Design the trough of an upright cable duct. Cables leave through both sides, and a snap-on cover closes the front. Datum: the middle of the trough's back; x along, y across, z forward.

- Steel back plate, 862 long; its flanges' inner faces are at y ±42.5, up to z 13.
- Rivets at x ±130 and ±390, y ±30: shoulders 5 mm, heads 10 mm, height made to suit.
- Rack screws at x 0 and ±355.6, y ±24, shifting 3 mm in y; washers 12 mm. They must bear on the plate.
- Cover: inside face at z 87, sides at y ±40. Its round-edged lips, 1.5 thick, reach in to y ±34.6 at z 74.25. Sponge strips fill y 32.5 to 38.5, z 81 to 87, and need steady outward pressure.
- Cables of 6 to 7 mm, plugs fitted, must stay in when uncovered; two exits per 44.45 mm each side.
- 50 N of cable along x, shared by eight exits.
- -5 to 50 °C; flame class V-0.
- 4,000 a year.

Plugs can't be threaded, so the exits are slots open at the front, and the fingers between them also serve as the cover's springs. Rigid V-0 PVC, extruded with a 2.5 mm wall and then routed, gives both.

The 47 slots a side are 8 wide at 18 pitch, leaving 10 mm fingers. Their mouths narrow to 5, so a 6 mm cable is held, and R4 corners lead it in. The lowest 15 mm stays whole, above the plate's flanges.

At z 70 the walls step inward to make room for the cover. Each head has a barb with a 35° lead and a 60° catch, so the cover snaps on and can be pulled off. The free tips stand 1.9 mm into the strips' space and so keep pressing on them.

PVC outgrows steel by 0.68 mm at the outer rivets over 30 K. They get 8 × 6 slots, the inner ones 6 mm holes. Screw holes of 20 clear the washers through their 3 mm shift.

CAD program (FreeCAD, mm):

```python
"""Channel."""

import FreeCAD as App
import Part
from FreeCAD import Vector
from math import atan2, copysign, cos, radians, tan

LENGTH = 858
WIDTH = 80
DEPTH = 87  # from the floor's back to the finger tips
WALL = 2.5
CORNER_R, STEP_R = 2.5, 1.75  # on the middle of the wall
STEP_Z, NECK_Z = 70, 72.5  # between these the wall turns inward, to make room for the cover's flange
BARB, BARB_R = 2.7, 0.5  # each head kinks outward over the cover's lip
CATCH_ANGLE, LEAD_ANGLE = 60, 35  # of the barb's two flanks to the cover's way
SLOTS = 47
SLOT_PITCH = 18
SLOT_W = 8
ROOT_Z, SLOT_END_Z = 15, 74
MOUTH_W = 5  # narrower than a patch cable
MOUTH_R = 4  # the heads' round corners lead a cable in
COVER_WALL = 1.5
COVER_H = 15
LIP_GAP = 0.2  # to the neck of an unbent finger
STRIP = 6  # square
PRELOAD = 1.9  # the finger bends by most of it; the lip then still lies 1.3 under the barb
RACK_U = 44.45
RACK_PITCH = 8 * RACK_U
RACK_ROWS = 48
ACCESS_D = 20  # through the floor, so that the screws' heads bear on steel
RIVET_PITCH, RIVET_ROWS = 260, 60
FLOOR_HOLE, FLOOR_SLOT_L = 6, 8  # the inner rivets stand in holes, the outer ones in slots
SLOT_XS = [(i - (SLOTS - 1) / 2) * SLOT_PITCH for i in range(SLOTS)]
RACK_POINTS = [(i * RACK_PITCH, side * RACK_ROWS / 2) for i in (-1, 0, 1) for side in (-1, 1)]
INNER_RIVETS, OUTER_RIVETS = ([(end * i * RIVET_PITCH, side * RIVET_ROWS / 2) for end in (-1, 1) for side in (-1, 1)] for i in (0.5, 1.5))
STRIP_Y = WIDTH / 2 - COVER_WALL - STRIP / 2
NECK_Y = STRIP_Y - STRIP / 2 + PRELOAD - WALL / 2  # on the middle of the wall
LIP_Y, LIP_Z = NECK_Y + (WALL + COVER_WALL) / 2 + LIP_GAP, DEPTH + 1.5 * COVER_WALL - COVER_H  # the centre of its round tip


def both_sides(points):
    """Half of a section, from the middle outward, with its mirror image before it."""
    return [(-y, z) for y, z in reversed(points)] + points


def wall_face(middle, radii):
    """Draws the face to the right of the wall's middle line, and the round tip at its end."""
    points = [Vector(-LENGTH / 2, y, z) for y, z in middle]
    ways = [(b - a).normalize() for a, b in zip(points, points[1:])]
    sides = [Vector(0, way.z, -way.y) * (WALL / 2) for way in ways]
    edges = []
    last = points[0] + sides[0]
    for point, way, side, next_way, radius in zip(points[1:], ways, sides, ways[1:], radii):
        turn = atan2(way.cross(next_way).x, way.dot(next_way))
        corner = point + side + way * (WALL / 2 * tan(turn / 2))
        face_r = radius + copysign(WALL / 2, turn) if radius else BARB_R
        setback = face_r * tan(abs(turn) / 2)
        start = corner - way * setback
        end = corner + next_way * setback
        crown = corner + (next_way - way).normalize() * (face_r / cos(turn / 2) - face_r)
        edges += [Part.LineSegment(last, start).toShape(), Part.Arc(start, crown, end).toShape()]
        last = end
    end = points[-1] + sides[-1]
    tip = Part.Arc(end, points[-1] + ways[-1] * (WALL / 2), points[-1] - sides[-1])
    return edges + [Part.LineSegment(last, end).toShape(), tip.toShape()]


def channel_section():
    # The grip strips hold the fingers bent in; they are drawn unbent, with their tips in the sponge
    side, rise = (WIDTH - WALL) / 2, radians(90 - CATCH_ANGLE)
    catch_z = LIP_Z + (WALL + COVER_WALL) / 2 / cos(rise) - (LIP_Y - NECK_Y) * tan(rise)  # this flank lies on the lip
    crest_z = catch_z + BARB * tan(rise)
    lead_z = crest_z + BARB / tan(radians(LEAD_ANGLE))
    middle = both_sides([(side, WALL / 2), (side, STEP_Z), (NECK_Y, NECK_Z), (NECK_Y, catch_z), (NECK_Y + BARB, crest_z),
                         (NECK_Y, lead_z), (NECK_Y, DEPTH - WALL / 2)])
    radii = [CORNER_R, STEP_R, STEP_R, STEP_R, 0, STEP_R]  # 0: the barb's crest, rounded by BARB_R on both faces
    radii = radii[::-1] + radii
    return Part.Face(Part.Wire(wall_face(middle, radii) + wall_face(middle[::-1], radii)))


def slot_face(start, end, width, normal):
    """A slot with round ends about the points start and end."""
    way = (end - start).normalize()
    side, cap = way.cross(normal) * (width / 2), way * (width / 2)
    outline = [
        Part.LineSegment(start + side, end + side),
        Part.Arc(end + side, end + cap, end - side),
        Part.LineSegment(end - side, start - side),
        Part.Arc(start - side, start - cap, start + side),
    ]
    return Part.Face(Part.Wire([curve.toShape() for curve in outline]))


def slot_cutter():
    mouth, flare = MOUTH_W / 2, MOUTH_W / 2 + MOUTH_R + 1
    bend = MOUTH_R * (1 - cos(radians(45)))  # from the mouth's side and the tips to the middle of the round corner

    def at(x, z):
        return Vector(x, -WIDTH, z)

    head = Part.Wire([
        Part.makePolygon([at(-mouth, DEPTH - MOUTH_R), at(-mouth, STEP_Z), at(mouth, STEP_Z), at(mouth, DEPTH - MOUTH_R)]),
        Part.Arc(at(mouth, DEPTH - MOUTH_R), at(mouth + bend, DEPTH - bend), at(mouth + MOUTH_R, DEPTH)).toShape(),
        Part.makePolygon([at(mouth + MOUTH_R, DEPTH), at(flare, DEPTH), at(flare, DEPTH + 1),
                          at(-flare, DEPTH + 1), at(-flare, DEPTH), at(-mouth - MOUTH_R, DEPTH)]),
        Part.Arc(at(-mouth - MOUTH_R, DEPTH), at(-mouth - bend, DEPTH - bend), at(-mouth, DEPTH - MOUTH_R)).toShape(),
    ])
    body = slot_face(at(0, ROOT_Z + SLOT_W / 2), at(0, SLOT_END_Z - SLOT_W / 2), SLOT_W, Vector(0, 1, 0))
    through = Vector(0, 2 * WIDTH, 0)
    return body.extrude(through).fuse(Part.Face(head).extrude(through))


channel = channel_section().extrude(Vector(LENGTH, 0, 0))

# Cable slots through both walls; the flared mouths leave a wide head on each finger
slot = slot_cutter()
channel = channel.cut([slot.translated(Vector(x, 0, 0)) for x in SLOT_XS])

# Holes in the floor
holes = [Part.makeCylinder(FLOOR_HOLE / 2, WALL, Vector(x, y, 0)) for x, y in INNER_RIVETS]
reach = (FLOOR_SLOT_L - FLOOR_HOLE) / 2
for x, y in OUTER_RIVETS:
    face = slot_face(Vector(x - reach, y, 0), Vector(x + reach, y, 0), FLOOR_HOLE, Vector(0, 0, 1))
    holes.append(face.extrude(Vector(0, 0, WALL)))
holes += [Part.makeCylinder(ACCESS_D / 2, WALL, Vector(x, y, 0)) for x, y in RACK_POINTS]
channel = channel.cut(holes).removeSplitter()

result = channel
Part.show(result)
```
